Design the first lay shaft of a robot's forearm drive. It takes torque from a large wheel and passes it, slowed, to the next shaft. It runs in oil.

Zero is the outer face of the front bearing; all lengths run from there.

- Roller bearings, 20 mm bore, 14 mm wide: 0 to 14 and 96 to 110.
- Driven wheel, case-hardened: 24.00 mm bore, from 15 to 32, 129 mm across its teeth, keyway for an 8 × 7 × 14 key.
- Next shaft's wheel: 60 teeth, module 2, 20° pressure angle, teeth from 33 to 53, its axis 77 mm away.

The torque is 84 N m steady and 210 N m for up to a second, in both directions. No precision reducer follows, so play here is felt at the tool. 1,500 a year.

A 77 mm centre distance with 60 teeth of module 2 leaves 17 teeth for this shaft. Their root is only 29 mm across, too small for a separate keyed pinion, so the teeth are cut into the shaft. They run from 32 to 54 mm, 1 mm past the mating wheel at each side. The teeth are thinned by only 0.025 mm, to keep play low.

At peak the teeth carry 210 / 0.017 = 12.4 kN, which calls for case-hardened 16MnCr5. The shaft is turned, hobbed and hardened, and its seats are ground. Its flanks stay as hobbed, and that will not do: hardening warps them by a few hundredths of a millimetre, as much as they are thinned, and they could bind. They must be ground too, after hardening, and the hob must leave 0.1 mm on each flank for it. Beside the teeth it is 24 and 27 mm thick, below the root, so the hob and the grinding wheel run out freely.

The wheel's seat is 24.05 mm, and the wheel goes on hot, under a press. That grip alone holds about 320 N m; the key, sunk 4 mm, is a safeguard. Heat alone would not do: above about 180 °C the wheel's hardened teeth soften, and at 170 °C its bore has grown by only 0.04 mm. The press overcomes the last 0.01 mm with about 5 kN; should the wheel cool on the way, it needs 320 / 0.012 = 27 kN. The bearing seats are 20.012 mm, a light press.

CAD program (FreeCAD, mm):

```python
"""Shaft A. Its axis is z; the brief's zero lies at z = 256, and its lengths run toward +z."""

import math
import FreeCAD as App
import Part
from FreeCAD import Vector

LIGHT = 0.012
SHRUNK = 0.05
PINION_A = {"module": 2, "teeth": 17, "thinned": 0.025}  # thinned: what its teeth give to the backlash
HOUSING_REAR = 270
BEARING_204 = (20, 47, 14)
LAY_BEARING_X = 352
STAGES = (272, 286), (289, 309), (312, 346)  # the drive's three meshes along z; this shaft is in the first two
Z = Vector(0, 0, 1)


def polar(radius, angle):
    return Vector(radius * math.cos(math.radians(angle)), radius * math.sin(math.radians(angle)), 0)


def filled(profile):
    """A profile from end to end, closed along the axis."""
    return [(0, profile[0][1]), *profile, (0, profile[-1][1])]


def stepped(start, *steps, lead=0.5):
    """A turned face from (diameter, to) steps, as (radius, z) points with a chamfer on each edge."""
    points = []
    for k, (across, end) in enumerate(steps):
        low = k == 0 or across - steps[k - 1][0] > 2.5 * lead
        high = k == len(steps) - 1 or across - steps[k + 1][0] > 2.5 * lead
        r = across / 2
        points += [(r - lead, start), (r, start + lead)] if low else [(r, start)]
        points += [(r, end - lead), (r - lead, end)] if high else [(r, end)]
        start = end
    return points


def section(profile):
    """The half section of a turned piece, to be revolved about z."""
    # on the -x side, so that the seam falls in a gap between teeth
    points = [Vector(-r, 0, z) for r, z in filled(profile)]
    return Part.Face(Part.makePolygon(points + points[:1]))


def teeth(gear, start, end):
    """What the hob takes from a blank: involute gaps of 20 degrees, with a tooth on +x."""
    module, count = gear["module"], gear["teeth"]
    pitch, pressure = module * count / 2, math.radians(20)
    base, root, tip = pitch * math.cos(pressure), pitch - 1.25 * module, pitch + module + 0.05

    def half(radius):
        angle = math.acos(base / radius)
        return math.degrees((math.pi * module / 2 - gear["thinned"]) / (2 * pitch) + math.tan(pressure) - pressure - math.tan(angle) + angle)

    edges, step = [], 360 / count
    radii = [base + share * (tip - base) for share in (0, 0.1, 0.3, 0.65, 1)]
    for k in range(count):
        rise = [polar(r, k * step - half(r)) for r in radii]
        fall = [polar(r, k * step + half(r)) for r in reversed(radii)]
        root_start = polar(root, k * step - half(base))
        root_end = polar(root, k * step + half(base))
        root_next = polar(root, (k + 1) * step - half(base))
        edges += [
            Part.makeLine(root_start, rise[0]),
            Part.Arc(*rise[:3]).toShape(),
            Part.Arc(*rise[2:]).toShape(),
            Part.makeLine(rise[-1], fall[0]),
            Part.Arc(*fall[:3]).toShape(),
            Part.Arc(*fall[2:]).toShape(),
            Part.makeLine(fall[-1], root_end),
            Part.makeLine(root_end, root_next),
        ]
    toothed = Part.Face(Part.Wire(edges)).extrude(Z * (end - start))
    return Part.makeCylinder(tip + 2, end - start).cut(toothed).translated(Z * start)


def tip(gear):
    return gear["module"] * (gear["teeth"] + 2)


KEY_A = {"wide": 8, "high": 7, "long": 14, "seat": 4, "shaft": 24, "middle": 279}  # DIN 6885 A
LAY_FRONT = HOUSING_REAR - BEARING_204[2]
JOURNAL_204 = BEARING_204[0] + LIGHT
SHAFT_A = stepped(
    LAY_FRONT,
    (JOURNAL_204, HOUSING_REAR),
    (KEY_A["shaft"] + SHRUNK, STAGES[1][0] - 1),
    (tip(PINION_A), STAGES[1][1] + 1),
    (27, LAY_BEARING_X),
    (JOURNAL_204, LAY_BEARING_X + BEARING_204[2]),
)


def key_shape(key):
    """A key in its shaft, on the +x side."""
    x = key["shaft"] / 2 - key["seat"]
    r = key["wide"] / 2
    low = key["middle"] - (key["long"] - key["wide"]) / 2
    high = key["middle"] + (key["long"] - key["wide"]) / 2
    a, b = Vector(x, -r, low), Vector(x, -r, high)
    c, d = Vector(x, r, high), Vector(x, r, low)
    wire = Part.Wire([
        Part.makeLine(a, b),
        Part.Arc(b, Vector(x, 0, high + r), c).toShape(),
        Part.makeLine(c, d),
        Part.Arc(d, Vector(x, 0, low - r), a).toShape(),
    ])
    return Part.Face(wire).extrude(Vector(key["high"], 0, 0))


def pinion_span(span):
    """A pinion is 1 wider than its wheel at each side."""
    return span[0] - 1, span[1] + 1


shaft = section(SHAFT_A).revolve(Vector(0, 0, 0), Z, 360)
shaft = shaft.cut(key_shape(KEY_A))
shaft = shaft.cut(teeth(PINION_A, *pinion_span(STAGES[1])))

result = shaft
Part.show(result)
```
